Small driving pulley on a stepper motor, for a 6:1 belt drive. Distances are from the motor's mounting face.

- Shaft: 8 mm, 35 mm long, with a flat 3.5 mm from its axis over the last 30 mm.
- Belt: HTD, 5 mm pitch, 15 mm wide, from 18 to 33 mm. The driven pulley has 60 teeth.
- On this pulley the belt's back runs at 18.25 mm diameter, and the wrap is 122.5 degrees.
- The endless belt is put on over the free end, with the motor slid 5 mm toward the other pulley.
- A motor pilot 1.6 mm high and a plate with a 38 mm wide opening surround the shaft's root.
- Torque up to 1.89 N m, reversing, with no slip on the shaft.
- Dry chips and dust; 1,000 a year.

Ten teeth at 5 mm pitch leave little metal round an 8 mm bore, so hub, teeth and end flange are turned in one piece from steel. The grooves are milled, and the part is tumbled and blackened.

A neck of 10.3 mm at each end of the teeth, just below the groove roots, lets the cutter run out. It is the weakest section, yet 1.89 N m gives only 14 MPa of shear there.

The screws can't sit in the teeth, so a 19 mm hub lies on the motor's side. Its wall holds two M4 set screws, 5 mm long: one bears on the flat, the other, at 90 degrees, stops rocking. The hub's face also stops a belt that drifts. The outer flange is only 17.5 mm, 1.4 mm above the teeth, so the belt passes over it.

The model, in build123d:

```python
"""Motor pulley. Hub, teeth and flange in one piece.

z = 0 is the teeth's end on the motor's side, 18 mm from the motor's mounting face; z runs away from the motor.
"""

import math
from build123d import *

BELT_PITCH = 5
BELT_W = 15
CORD_LINE = 0.572
LARGE_TEETH, SMALL_TEETH = 60, 10
BELT_MODULE = BELT_PITCH / math.pi
GROOVE_DEPTH, GROOVE_TIP_R = 2.16, 0.48
GROOVE_FORM = {LARGE_TEETH: (1.52, 7), SMALL_TEETH: (1.56, 18)}  # root radius and flank angle: close on the large pulley, opened on the small one for the tooth's swing
SMALL_R = SMALL_TEETH * BELT_MODULE / 2
SMALL_HUB_D, SMALL_HUB_L, SMALL_CHEEK_D, SMALL_CHEEK_T, SMALL_EDGE = 19, 13.5, 17.5, 1.4, 0.4
SMALL_NECK_D, SMALL_NECK_W = 10.3, 1.5  # the groove cutter runs out in a neck at each end of the teeth
SMALL_FRONT, SMALL_END = -SMALL_NECK_W - SMALL_HUB_L, BELT_W + SMALL_NECK_W + SMALL_CHEEK_T
SET_SCREW_D = 4
SET_SCREW_Z = -5.5
SET_SCREW_ANGLES = (0, 90)  # the first bears on the shaft's flat; the second keeps the pulley from rocking
SHAFT_D = 8


def sin(degrees):
    return math.sin(math.radians(degrees))


def cos(degrees):
    return math.cos(math.radians(degrees))


def polar(r, degrees, centre=(0, 0)):
    return (centre[0] + r * cos(degrees), centre[1] + r * sin(degrees))


ABOVE = (Align.CENTER, Align.CENTER, Align.MIN)


def half_section(*points):
    """The section of a turned shape, as (radius, z)."""
    with BuildSketch(Plane.XZ) as section:
        Polygon(*points, align=None)
    return section.sketch


def groove_flank(teeth):
    """Half of the groove on +X: the centres of its root and of the tooth's tip, where the flank leaves each, and where the tip meets the rim."""
    rim, (root_r, flank) = teeth * BELT_MODULE / 2 - CORD_LINE, GROOVE_FORM[teeth]
    root = (rim - GROOVE_DEPTH + root_r, 0)
    run = math.sqrt((rim - GROOVE_TIP_R) ** 2 - (root_r + GROOVE_TIP_R - root[0] * sin(flank)) ** 2) - root[0] * cos(flank)
    low = polar(root_r, 90 + flank, root)
    high = polar(run, flank, low)
    tip = polar(GROOVE_TIP_R, 90 + flank, high)
    return root, tip, low, high, tuple(v * rim / (rim - GROOVE_TIP_R) for v in tip)


def pulley_grooves(teeth):
    """Round grooves between rounded tips; one lies on +X."""
    root, _, low, high, top = groove_flank(teeth)
    with BuildSketch() as groove:
        with BuildLine():
            ThreePointArc(low, (root[0] - GROOVE_FORM[teeth][0], 0), (low[0], -low[1]))
            for side in (1, -1):
                a, b, c = ((x, side * y) for x, y in (low, high, top))
                Line(a, b)
                RadiusArc(b, c, -side * GROOVE_TIP_R)
                Line(c, (c[0] + 1, c[1]))
            Line((top[0] + 1, top[1]), (top[0] + 1, -top[1]))
        make_face()
    with BuildSketch() as grooves:
        with PolarLocations(0, teeth):
            add(groove.sketch)
    return grooves.sketch


rim, neck, hub, cheek, bore, e = SMALL_R - CORD_LINE, SMALL_NECK_D / 2, SMALL_HUB_D / 2, SMALL_CHEEK_D / 2, SHAFT_D / 2, SMALL_EDGE
inner = BELT_W + SMALL_NECK_W
with BuildPart() as pulley:
    revolve(half_section((bore + e, SMALL_FRONT), (hub - e, SMALL_FRONT), (hub, SMALL_FRONT + e), (hub, -SMALL_NECK_W), (neck, -SMALL_NECK_W), (neck, 0),
                         (rim, 0), (rim, BELT_W), (neck, BELT_W), (neck, inner), (cheek, inner), (cheek, SMALL_END - e), (cheek - e, SMALL_END),
                         (bore + e, SMALL_END), (bore, SMALL_END - e), (bore, SMALL_FRONT + e)), Axis.Z)
    extrude(pulley_grooves(SMALL_TEETH), BELT_W, dir=(0, 0, 1), mode=Mode.SUBTRACT)
    with Locations(*[Pos(0, 0, SET_SCREW_Z) * Rot(0, 0, a) * Rot(0, 90, 0) for a in SET_SCREW_ANGLES]):
        Cylinder(SET_SCREW_D / 2, SMALL_HUB_D, align=ABOVE, mode=Mode.SUBTRACT)

result = pulley.part
```
